Six of these uprights, spaced round the inside of a drone's body, hold up the ledges on which its battery tray rests. Take heights from the inner floor and radii from the aircraft's middle. The floor is flat to 123.5 mm, then curves up at 74 mm radius to 2.1 mm high at 141 mm. A plate 1.5 mm thick lies on it out to 123 mm and has a radial slot, 1.8 mm wide, for a tab between 110 and 119 mm. The ledge is 2 mm thick, its underside is 29.5 mm up, and it has a like slot between 126 and 136 mm. Allow 100 N straight down on each in a hard landing. They go in through a hatch of 144 mm radius; 720 a year.

With 100 N straight down, even the 18 mm² beside the web's window sees only 6 MPa. So thin an upright buckles before it crushes: reckoned as a strut 12 mm wide, 1.5 mm thick and 29.5 mm high with pinned ends, and with a modulus of 6 GPa, it bears π² × 6,000 × 3.4 / 29.5², or about 230 N. That is 2.3 times the load, so the bracket is routed from 1.5 mm phenolic laminate, which also fits the 1.8 mm slots.

One tab drops into the floor plate and one rises into the ledge, so the parts locate each other before the adhesive sets. Both tabs stop 0.3 mm short of the far face, so neither holds the shoulders off. Small round reliefs beside the tabs let those shoulders seat although the router leaves a radius.

The web spans 118 to 141 mm, which passes the hatch with 3 mm to spare. A low toe runs in to 106 mm and steadies it on the plate. Beyond the plate the sole follows the floor's curve 0.15 mm above it, and epoxy paste fills what the pressed floor strays. An 11 by 14 mm window saves weight.

The model, in CadQuery:

```python
"""Ledge bracket. In its sketch x is the distance from the aircraft's middle and y the height, with the inner floor at y = 347. One tab stands in the floor stiffener, one in the ledge."""

import math
import cadquery as cq

THIN = 1.5
PLATE = 2
INSIDE_R = 2  # routed corners
WALL = 1  # pressed aluminium
FLOOR_Z = 346
FLOOR_R, FLOOR_BLEND = 144, 75
WAIST = (220, 391)
BRACKET_R, TAB_R, TOE_R, TOE_H = (118, 141), (126, 136), (110, 119), 6
TAB_PLAY, TAB_RELIEF, PASTE = 0.3, 1.1, 0.15  # epoxy paste takes up what the pressed floor strays under a bracket
STIFFENER_ARM = (123, 14)
LEDGE_Z = 376.5
DECK_Z = FLOOR_Z + WALL + THIN


def tan(degrees):
    return math.tan(math.radians(degrees))


BELLY_SLOPE = math.degrees(math.atan2(WAIST[1] - FLOOR_Z, WAIST[0] - FLOOR_R))
FLAT_R = FLOOR_R - FLOOR_BLEND * tan(BELLY_SLOPE / 2)


def floor_at(r):
    """Height of the shell's inner floor."""
    return FLOOR_Z + FLOOR_BLEND - math.sqrt((FLOOR_BLEND - WALL) ** 2 - max(r - FLAT_R, 0) ** 2)


def drilled(places, d):
    """Round holes, to be taken out of a plate."""
    return cq.Workplane("XY").pushPoints(places).circle(d / 2).extrude(THIN)


def tab_reliefs(tabs, y):
    """Let the shoulders beside routed tabs seat; each tab is its two edges."""
    return drilled([(x + side * (TAB_RELIEF - 0.1), y) for tab in tabs for x, side in zip(tab, (-1, 1))], 2 * TAB_RELIEF)


(inner, outer), toe, heel = BRACKET_R, TOE_R[0] - 4, STIFFENER_ARM[0] + 1
tab_top, tab_foot = LEDGE_Z + PLATE - TAB_PLAY, DECK_Z - THIN + TAB_PLAY
sole = [(r, floor_at(r) + PASTE) for r in (heel + 2, (heel + outer) / 2, outer)]

plate = (
    cq.Workplane("XY")
    .moveTo(*sole[0])
    .threePointArc(sole[1], sole[2])
    .polyline(
        [(outer, LEDGE_Z), (TAB_R[1], LEDGE_Z), (TAB_R[1], tab_top), (TAB_R[0], tab_top), (TAB_R[0], LEDGE_Z), (inner, LEDGE_Z), (inner, DECK_Z + 2 * TOE_H),
         (toe, DECK_Z + TOE_H), (toe, DECK_Z), (TOE_R[0], DECK_Z), (TOE_R[0], tab_foot), (TOE_R[1], tab_foot), (TOE_R[1], DECK_Z), (heel, DECK_Z)],
        includeCurrent=True,
    )
    .close()
    .extrude(THIN)
    .edges(cq.selectors.NearestToPointSelector((inner, DECK_Z + 2 * TOE_H, THIN / 2)))
    .fillet(INSIDE_R)
)
window = (
    cq.Workplane("XY")
    .center((inner + outer) / 2, LEDGE_Z - 13)
    .rect(outer - inner - 12, 14)
    .extrude(THIN)
    .edges("|Z")
    .fillet(4)
)

result = plate.cut(window).cut(tab_reliefs([TAB_R], LEDGE_Z)).cut(tab_reliefs([TOE_R], DECK_Z))
```
